- Keeps an aeroplane's nose wheel in the middle of its fork, one on each side; 300 a year.
- Datum: the wheel's axle line and middle plane.
- The fork's inner faces stand 23 mm either side of the middle plane.
- The wheel's ball bearings end flush with the hub, 16 mm either side. Their inner rings are 8 mm in bore and 12.5 mm across; seal and outer ring turn with the wheel.
- An 8 mm axle passes through, and its nut clamps fork, spacers and inner rings together.
- Side load from the wheel up to 500 N, besides the clamping.
- Wet grass and grit.

The spacer fills the gap between the bearing's inner ring and the fork: 23 - 16 = 7 mm. It must touch only the inner ring, so its outside is 12 mm, under the ring's 12.5. A wider one would rub on the seal.

The bore is 8.2 mm and slides over the 8 mm axle. Inside the broken outer edge that leaves a face of 49 mm², and 500 N of side load presses on it with 10 MPa, which is little for 6061 aluminium and leaves plenty for the nut.

It is turned and parted from bar, which makes both faces square to the bore, so the clamped bearings aren't tilted. The outer edges are broken by 0.3 mm.

CAD program (FreeCAD, mm):

```python
"""Fork spacer. The axle line is z; z = 0 is one of the spacer's end faces, not the wheel's middle plane."""

import FreeCAD as App
import Part
from FreeCAD import Vector

NOSE_HUB = 32
FORK_GAP = 46
outer = 12
bore = 8.2
length = (FORK_GAP - NOSE_HUB) / 2
edge = 0.3

part = Part.makeCylinder(outer / 2, length)
part = part.cut(Part.makeCylinder(bore / 2, length + 2, Vector(0, 0, -1)))
rims = [e for e in part.Edges
        if isinstance(e.Curve, Part.Circle) and abs(e.Curve.Radius - outer / 2) < 1e-6]
part = part.makeChamfer(edge, rims)

result = part
Part.show(result)
```
